At 690 V this part separates an M12 bolt and its nut from a steel clamp bar and the fins beside it, while 10.5 kN passes through it; 8 mm of clearance and 14 mm of creepage are the least allowed. The bar is 30 mm wide, with a 16 mm hole, chamfered 0.4 mm at the top, that opens to 18.5 mm at 5 mm depth and a slot across it, 6 wide and 3 mm deep; below, the bolt runs in a tube of 16 mm bore. The nut is 18 mm across flats and 10.8 mm high, and must not turn when the bolt is driven. It bears on a steel washer, 28 x 13.5 x 6 mm, that this part must hold captive. Fins stand 38 mm apart and end 21.5 mm above the bar; the outline ends at 24.5 mm. The metal reaches about 100 °C, and 4,000 are needed a year.

A lasting squeeze in the heat calls for a thermoset: BMC, compression-moulded round the steel washer. The 4 mm floor bears on about 390 mm² of bar: 10,500 / 390 = 27 MPa.

A stem of 15.7 mm goes 32 mm down round the bolt. Its wall of about 1.3 mm carries no load, and the path from bar to bolt becomes 28 mm. Above, the rim stands 23.5 mm high, 2.7 mm over the nut. From the nut over the rim to a fin it is about 11 mm through air and 15 mm along the surface.

The nut sits in a hexagon pocket 18.3 across and 8 deep. A key under the floor, 5.7 wide and 2.7 deep, stops the cup turning in the bar; it stays 0.3 mm off the slot's bottom, so the floor takes the load. The walls have 1° of draft, the stem 0.5°.

CAD program (FreeCAD, mm):

```python
"""Insulating cup. Thermoset, moulded round the load washer. It keys the nut to the bar; its stem gives 28 mm of creepage."""

import FreeCAD as App
import Part
from FreeCAD import Vector
from math import cos, radians, sin, tan

HEX_AF = 18
KEYWAY_W = 6
KEYWAY_DEPTH = 3
CUP_D, CUP_H, CUP_EDGE_R, CUP_RIM_R, DRAFT = 33.5, 23.5, 1.5, 1, 1
CUP_WALL, CUP_FLOOR, CUP_FILLET, STEM_D, STEM_L, STEM_BORE, STEM_DRAFT = 2.5, 4, 0.5, 15.7, 32, 12.6, 0.5
POCKET_DEPTH, KEY_L, KEY_PLAY = 8, 28, 0.3  # the nut's hexagon pocket and the key under the cup
LOAD_D = 28
LOAD_T = 6
POCKET_Z = CUP_FLOOR + LOAD_T

slope, stem_slope = tan(radians(DRAFT)), tan(radians(STEM_DRAFT))
rim, foot, bore, ledge = CUP_D / 2, CUP_D / 2 - CUP_H * slope, STEM_BORE / 2, POCKET_Z + POCKET_DEPTH


def key_outline(inset, z):
    """Rounded rectangle of the key, drawn in by inset, at height z."""
    r = CUP_RIM_R - inset
    x, y = KEY_L / 2 - inset - r, (KEYWAY_W - KEY_PLAY) / 2 - inset - r
    corners = [(x, y, 0), (-x, y, 90), (-x, -y, 180), (x, -y, 270)]
    arcs = [Part.makeCircle(r, Vector(cx, cy, z), Vector(0, 0, 1), a, a + 90) for cx, cy, a in corners]
    edges = []
    for i, arc in enumerate(arcs):
        edges += [Part.makeLine(arcs[i - 1].Vertexes[-1].Point, arc.Vertexes[0].Point), arc]
    return Part.Wire(edges)


def hexagon(across_flats, z):
    """Hexagon with two flats square to the x axis, at height z."""
    r = across_flats / 2 / cos(radians(30))
    angles = [radians(30 + 60 * i) for i in range(6)]
    points = [Vector(r * cos(a), r * sin(a), z) for a in angles]
    return Part.makePolygon(points + points[:1])


inner = (rim - CUP_WALL - (CUP_H - ledge) * slope, ledge)
half = [(bore, -STEM_L), (STEM_D / 2 - STEM_L * stem_slope, -STEM_L), (STEM_D / 2, 0), (foot, 0), (rim, CUP_H),
        (rim - CUP_WALL, CUP_H), inner, (bore + (STEM_L + ledge) * stem_slope, ledge)]
profile = Part.makePolygon([Vector(x, 0, z) for x, z in half + half[:1]])
cup = Part.Face(profile).revolve(Vector(0, 0, 0), Vector(0, 0, 1), 360)
for (r, z), radius in [((foot, 0), CUP_EDGE_R), ((rim, CUP_H), CUP_RIM_R), ((STEM_D / 2, 0), CUP_FILLET), (inner, CUP_RIM_R)]:
    cup = cup.makeFillet(radius, [e for e in cup.Edges if isinstance(e.Curve, Part.Circle)
                                  and abs(e.Curve.Radius - r) < 1e-4 and abs(e.Curve.Center.z - z) < 1e-4])

key_h = KEYWAY_DEPTH - KEY_PLAY
key = Part.makeLoft([key_outline(0, 0), key_outline(key_h * slope, -key_h)], True, True)
key = key.cut(Part.makeCylinder(STEM_D / 2 - CUP_FILLET, key_h + 2, Vector(0, 0, -key_h - 1)))
cup = cup.fuse(key).removeSplitter()

pocket_af = HEX_AF + KEY_PLAY
pocket = Part.makeLoft([hexagon(pocket_af, POCKET_Z), hexagon(pocket_af + 2 * POCKET_DEPTH * slope, ledge)], True, True)
cup = cup.cut(pocket)
cup = cup.cut(Part.makeCylinder(LOAD_D / 2, LOAD_T, Vector(0, 0, CUP_FLOOR)))

result = cup.removeSplitter()
Part.show(result)
```
